A forklift's fork board slides 50 mm sideways along a guide rail, and two of these hooks keep its lower part from swinging forwards off that rail. The rail is 20 mm thick and 60 high, and the board's back face, on which the hook sits, lies 26.2 mm ahead of the rail's rear face. If the fork tips come down on an obstacle, one hook may have to hold 6 kN forwards; a cylinder crosses 80 mm above the rail's top, the carriage comes within 35 mm of its rear face when tilted, and the maker needs 200 hooks a year.

In normal work the load presses the board against the rail and the hook touches nothing. It only has to catch the board, so a plain profile lasered from 20 mm S355 and welded to the board is enough.

The hook passes over the rail and hangs 30 mm down behind it, with 0.5 mm of play above and behind, so the board slides freely. The lip is 16 mm thick. If all 6 kN bears at its very tip, 30.5 mm down, the bending is 183 N m and the stress 214 MPa, within S355's yield.

The root on the board is 45 mm high, which gives the weld a long lever. Its top stays 34 mm below the cylinder, and the lip leaves about 18 mm to the carriage at full tilt. The upper rear corner is cut off at a slant.

The part in FreeCAD (millimetres):

```python
"""Board hook.

y runs forwards from the truck's tail, and z up from the ground with the forks lowered.
The board's back face is at BOARD_Y, the rail's front face at GUIDE_Y and its mid-height at GUIDE_Z.
"""

import FreeCAD as App
import Part
from FreeCAD import Vector

GUIDE_Z = 245
BOARD_Y = 1272
GUIDE_Y = BOARD_Y - 6.2
WIDTH = 20


def edges_at(shape, y, z):
    """Edges across the hook's width at (y, z)."""
    middle = Vector(WIDTH / 2, y, z)
    return [e for e in shape.Edges if e.CenterOfMass.distanceToPoint(middle) < 1e-4]


inside, top = GUIDE_Y - 20.5, GUIDE_Z + 30.5
corners = [
    (BOARD_Y, top + 45),
    (BOARD_Y, top),
    (inside, top),
    (inside, GUIDE_Z),
    (inside - 16, GUIDE_Z),
    (inside - 16, top + 25),
    (inside + 4, top + 45),
]
points = [Vector(0, y, z) for y, z in corners]
hook = Part.Face(Part.makePolygon(points + points[:1])).extrude(Vector(WIDTH, 0, 0))
hook = hook.makeFillet(4, edges_at(hook, inside - 16, GUIDE_Z))
hook = hook.makeFillet(10, edges_at(hook, inside - 16, top + 25))

result = hook
Part.show(result)
```
